The upright of a floor stand for an industrial arm, between a foot plate and a head plate, both of steel.

- Free height between the plates: 560 mm.
- Foot plate: 400 mm across, with M10 floor anchors on a 350 mm circle that need room for a socket spanner.
- Head plate: 280 mm across, with a 150 mm hole in the middle. A 15 mm adapter plate lies on it and carries the arm. The arm's screw tips stand 1 mm out of that plate, in 12 mm holes through the head plate on a radius of 122 mm, which must stay clear.
- Worst load from the arm: 1,200 N m of bending in any direction, 519 N m of twist, and about 65 kg of weight.
- Under that bending the top may tilt by no more than 0.5 mrad, or the arm takes too long to settle.
- Workshop floor, occasional splashes; white like the arm.
- Needed: 1,500 a year.

Tilt decides, not strength. The load can come from any side, so a round tube uses its metal best, and it should be as wide as the head plate allows. I take 200 mm outside, which leaves about 16 mm to the screw holes and 75 mm to the anchors' circle.

With a 5 mm wall the second moment is 14.6 million mm⁴. The tilt is 1.2 million x 560 / (210,000 x 14.6 million) = 0.22 mrad, under half of the limit. The bending stress is only 8 MPa.

S235 is enough, then, and it welds without preheating. The tube is sawn square to 560 mm. Square ends matter, as they set the plates parallel. It has no holes or notches. Fillet welds run all round at both plates, and the stand is painted as a whole afterwards.

The model, in build123d:

```python
"""Pedestal tube."""

from build123d import *

PEDESTAL_H = 600  # floor to mounting face
ADAPTER_T = 15
PEDESTAL_D, PEDESTAL_WALL = 200, 5
PEDESTAL_HEAD = (280, 10, 150)  # outside, thickness, hole
PEDESTAL_FOOT = (400, 15, 150)
TUBES = {"Pedestal tube": (PEDESTAL_D, PEDESTAL_WALL, PEDESTAL_H - ADAPTER_T - PEDESTAL_HEAD[1] - PEDESTAL_FOOT[1])}
name = "Pedestal tube"

d, wall, length = TUBES[name]
with BuildPart() as tube:
    with BuildSketch():
        Circle(d / 2)
        Circle(d / 2 - wall, mode=Mode.SUBTRACT)
    extrude(amount=length)

result = tube.part
```
